The central pinion of a planetary gearbox passes 5.1 Nm at peak, in both directions, from a hub to three planets at up to 6,000 rpm in oil. The planets have 36 straight teeth, module 0.7, 20 degrees, already thinned for backlash, on centres 21 mm from the axis. Their faces lie between 1.4 and 15.4 mm in front of the hub's end, and the carrier's floor is 16.5 mm in front of it. The steel hub is 22 mm across, with a 12 mm bore that is free to a depth of 13 mm. 4,000 pinions are needed a year.

Centre distance and module leave 24 teeth. They have full thickness, as the planets already carry the backlash. Each mesh takes 5.1 / (3 x 0.0084) = 202 N, or about 600 MPa of contact pressure, so the pinion is hobbed from 16MnCr5 and case-hardened.

The teeth are 15.5 mm long: they cover the planets' faces and stop 1 mm before the carrier. Their free end has a 0.6 mm chamfer.

A shank of 12.04 mm, 12 mm long, is pressed into the hub. With 0.04 mm of interference and a friction of 0.1 it holds around 60 Nm, so no key has to weaken so small a part. The shank is also thinner than the 15 mm root circle, which lets the hob run out over it. It is ground after hardening, so that the teeth run true in the hub.

CAD program (CadQuery, mm):

```python
"""Sun."""

from math import acos, cos, degrees, radians, sin, tan
import cadquery as cq

PRESS = 0.04
LEAD = 0.5
MODULE = 0.7
PRESSURE_ANGLE = 20
TOOTH_LEAD = 0.6
SUN_TEETH = 24
SUN_W, SUN_SHANK_D, SUN_SHANK_L = 15.5, 12, 12


def polar(radius, angle):
    return radius * cos(radians(angle)), radius * sin(radians(angle))


def flank_angle(teeth, radius):
    """Half the angle that an involute tooth takes at a radius."""
    pitch_r, alpha = MODULE * teeth / 2, radians(PRESSURE_ANGLE)
    roll = acos(min(pitch_r * cos(alpha) / radius, 1))
    return 90 / teeth + degrees(tan(alpha) - alpha - tan(roll) + roll)


def gear_outline(teeth, addendum=MODULE, dedendum=1.25 * MODULE):
    """Involute teeth, the first on the x axis."""
    root, tip = MODULE * teeth / 2 - dedendum, MODULE * teeth / 2 + addendum
    radii = [root + (tip - root) * k / 5 for k in range(6)]
    flank = [(r, flank_angle(teeth, r)) for r in radii]
    pitch = 360 / teeth
    sketch = cq.Workplane("XY").moveTo(*polar(root, -flank[0][1]))
    for k in range(teeth):
        middle = k * pitch
        rising = [polar(r, middle - half) for r, half in flank]
        falling = [polar(r, middle + half) for r, half in flank[::-1]]
        sketch = (
            sketch.spline(rising[1:], includeCurrent=True)
            .threePointArc(polar(tip, middle), falling[0])
            .spline(falling[1:], includeCurrent=True)
            .threePointArc(polar(root, middle + pitch / 2), polar(root, middle + pitch - flank[0][1]))
        )
    return sketch.close()


SUN_TIP_D = MODULE * (SUN_TEETH + 2)

blank = (
    cq.Workplane("XY")
    .circle((SUN_TIP_D + 0.02) / 2)
    .extrude(-SUN_W)
    .faces("<Z")
    .chamfer(TOOTH_LEAD)
)
shank = (
    cq.Workplane("XY")
    .circle((SUN_SHANK_D + PRESS) / 2)
    .extrude(SUN_SHANK_L)
    .faces(">Z")
    .chamfer(LEAD)
)
sun = gear_outline(SUN_TEETH).extrude(-SUN_W).intersect(blank).union(shank)

result = sun
```
